For a robot's turning head, design the gear that sits on the neck spindle and carries the head. From the bearing's top face, the 12.01 mm spindle has a 16 mm collar up to z = 2, a flat 5.5 mm from the axis between z = 4 and 10, and ends at z = 20. The servo's gear, 50 mm away, has 50 teeth of module 1 and 20° between z = 12 and 18; the ratio is 1:1. The head's base plate rests at z = 21, and three 2.9 mm tapping screws on a 34 mm circle go up through it into the head's plywood plug. Stay within 27 mm of the axis. Torque peaks at 1.7 N m, and a push on the head adds 4 N m of tilt. Five a year, running dry indoors.

Gear and head flange can be one piece, which saves a joint and keeps the head square to the spindle. The blank is turned from 6061-T6 and 50 teeth are hobbed into it, 6 mm wide. The tooth force is 1.7 / 0.025 = 68 N, or about 28 MPa at the root.

Above the teeth a 44 mm boss, smaller than the tooth roots so that the hob runs out, carries the head's plate. Below them a 24 mm hub stands on the spindle's collar. It is slim enough for the heads of the three plug screws to lie beside it, where a screwdriver reaches them from below before the gear goes on the spindle.

The tilt is taken by the bore, 12.03 mm, over 18 mm of spindle. Its 0.02 mm of play moves the top of a head 250 mm higher by about 0.3 mm. The torque goes from the teeth through the boss and the plug screws straight into the head. The spindle only turns along in its bearings, and an M4 set screw on its flat keeps the gear from lifting off or creeping round on it.

The part in build123d (millimetres):

```python
"""Neck gear."""

import math
from build123d import *

def sin(angle):
    return math.sin(math.radians(angle))


def cos(angle):
    return math.cos(math.radians(angle))


SPUR_MODULE = 1
BACKLASH = 0.08
HEAD_Z = 462
BRIDGE_TOP = 438
SPINDLE_COLLAR_T = 2
NECK_TEETH, NECK_GEAR_Z, NECK_GEAR_T, NECK_HUB, NECK_BOSS, NECK_SET, NECK_PCD = 50, 12, 6, 24, 44, 7, 34
NECK_GEAR_BORE = 12.03
HEAD_PLATE_T = 3
DOWN = (Align.CENTER, Align.CENTER, Align.MAX)
CLEAR = {2: 2.4, 2.5: 2.9, 3: 3.4, 4: 4.5, 5: 5.5}
OVER, LEAD_IN = Rot(180, 0, 0), 0.4


def facing(point, way, across=None):
    """A place whose z points the given way."""
    return Location(Plane(point, x_dir=across, z_dir=way))


def outline(corners):
    """A face through corners (x, y) or (x, y, radius)."""
    edges, ends = [], []
    for k, (x, y, *radius) in enumerate(corners):
        p = Vector(x, y)
        a, b = ((Vector(*corners[j % len(corners)][:2]) - p).normalized() for j in (k - 1, k + 1))
        r, half = sum(radius), a.get_angle(b) / 2
        ends.append((p + a * r * cos(half) / sin(half), p + b * r * cos(half) / sin(half)))
        if r:
            edges.append(Edge.make_three_point_arc(ends[-1][0], p + (a + b).normalized() * (r / sin(half) - r), ends[-1][1]))
    edges += [Edge.make_line(ends[k - 1][1], ends[k][0]) for k in range(len(ends)) if (ends[k - 1][1] - ends[k][0]).length > 1e-6]
    face = Face(Wire.combine(edges)[0])
    return face if face.normal_at().Z > 0 else -face


def turned(*profile):
    """Revolves corners (radius, z) about z."""
    revolve(Plane.XZ * outline(profile), Axis.Z)


def drill(d, places, depth=60):
    with Locations(*places):
        Cylinder(d / 2, depth, align=DOWN, mode=Mode.SUBTRACT)


def seat(d, places, depth=60):
    """A bore with a lead-in chamfer."""
    drill(d, places, depth)
    with Locations(*places):
        Cone(d / 2, d / 2 + LEAD_IN, LEAD_IN, align=DOWN, mode=Mode.SUBTRACT)


def gear(module, teeth, phase=0):
    """The outline of an involute wheel of 20 degrees, with a tooth at the angle phase."""
    pitch = module * teeth / 2
    base, root, tip = pitch * cos(20), pitch - 1.25 * module, pitch + module
    roll = lambda r: math.tan(math.acos(min(base / r, 1))) - math.acos(min(base / r, 1))
    half = lambda r: math.degrees((math.pi * module / 2 - BACKLASH) / 2 / pitch + roll(pitch) - roll(r))
    low, edges = max(base, root), []
    for k in range(teeth):
        at = lambda r, s, next=0: (r * cos(a := phase + (k + next) * 360 / teeth + s * half(r)), r * sin(a))
        for s in (-1, 1):
            edges.append(Edge.make_three_point_arc(at(low, s), at((low + tip) / 2, s), at(tip, s)))
            edges += [Edge.make_line(at(root, s), at(low, s))] if low > root else []
        edges += [Edge.make_three_point_arc(at(tip, -1), at(tip, 0), at(tip, 1)), Edge.make_three_point_arc(at(root, 1), at(root, 0, 0.5), at(root, -1, 1))]
    face = Face(Wire.combine(edges)[0])
    return face if face.normal_at().Z > 0 else -face


PLUG_SCREWS = [(NECK_PCD / 2 * cos(a), NECK_PCD / 2 * sin(a)) for a in (60, 180, 300)]
NECK_GEAR_TOP = HEAD_Z - HEAD_PLATE_T - BRIDGE_TOP

with BuildPart() as wheel:
    extrude(Pos(0, 0, NECK_GEAR_Z) * gear(SPUR_MODULE, NECK_TEETH, 90), NECK_GEAR_T)
    turned((0, SPINDLE_COLLAR_T), (NECK_HUB / 2, SPINDLE_COLLAR_T), (NECK_HUB / 2, NECK_GEAR_Z), (NECK_BOSS / 2, NECK_GEAR_Z), (NECK_BOSS / 2, NECK_GEAR_TOP), (0, NECK_GEAR_TOP))
    seat(NECK_GEAR_BORE, [Pos(0, 0, SPINDLE_COLLAR_T) * OVER])
    drill(CLEAR[3], [(*p, NECK_GEAR_TOP) for p in PLUG_SCREWS])
    drill(4, [facing((NECK_HUB / 2, 0, NECK_SET), (1, 0, 0))], NECK_HUB / 2)

result = wheel.part
```
